- Side wall round the lifting mechanism of a warehouse robot. It keeps hands out and carries the operating buttons.
- Datum: the lower edge, level with the underside of a 10 mm base plate; y runs along the robot.
- Base plate: 446.8 mm wide over four pads on each long side, at y = ±70 and ±210. Each pad has an M4 thread 5 mm above the datum.
- Top: a flat steel frame, 450 x 620 mm with 40 mm corners, its underside at 113.5 mm.
- Stop buttons for 22.3 mm holes: in the middle of the front and rear, 43 mm up. A start button of the same hole size sits 60 mm left of the rear one.
- Struck by hands, brushed by passing loads.
- It must lift off for service. 300 a year.

People lean on this wall and hit its buttons, and a steel frame has to join its top. Steel sheet of 1.5 mm welds to that frame without trouble and weighs 2.8 kg.

The wall is one laser-cut strip, about 2.07 m long and 113.5 high, with all holes already in it. Its four corners are rolled to the frame's 40 mm radius. One weld closes it in the middle of the right side, away from the buttons. Separate panels would need a seam at each corner. Powder coating follows the welding.

Inside it measures 447 mm, which leaves 0.1 mm at each pad, so the screws do not pull the wall out of shape. A powder coat of 0.06 to 0.1 mm would fill most or all of that gap, so the inside is masked at the eight pads. Eight 5.5 mm holes for M4 screws allow for the spread of a rolled part. With those out, the cover lifts straight up on the slack of its two leads. Their plugs lie inside it, and once they are undone it comes away.

CAD program (CadQuery, mm):

```python
"""Lift cover."""

import cadquery as cq

COVER_W, COVER_R, COVER_Z, COVER_TOP = 450, 40, 270, 385  # its rim stays a finger's 25 under the lowered load
COVER_L, COVER_T = 620, 1.5
STOP_Z = 313
START_X = -60
BUTTON_HOLE = 22.3
LIFT_PLATE_T = 10
COVER_HOLE = 5.5
COVER_SCREW_YS = (-210, -70, 70, 210)

COVER_SCREWS = (
    cq.Workplane("YZ", origin=(0, 0, LIFT_PLATE_T / 2))
    .pushPoints([(y, 0) for y in COVER_SCREW_YS])
    .circle(COVER_HOLE / 2)
    .extrude(COVER_W, both=True)
)
STOPS = (
    cq.Workplane("XZ", origin=(0, 0, STOP_Z - COVER_Z))
    .circle(BUTTON_HOLE / 2)
    .extrude(COVER_L, both=True)
)
START = (
    cq.Workplane("XZ", origin=(START_X, 0, STOP_Z - COVER_Z))
    .circle(BUTTON_HOLE / 2)
    .extrude(COVER_L)
)

cover = (
    cq.Workplane("XY")
    .box(COVER_W, COVER_L, COVER_TOP - COVER_T - COVER_Z, centered=(True, True, False))
    .edges("|Z")
    .fillet(COVER_R)
    .faces("<Z or >Z")
    .shell(-COVER_T)
    .cut(STOPS)
    .cut(START)
    .cut(COVER_SCREWS)
)

result = cover
```
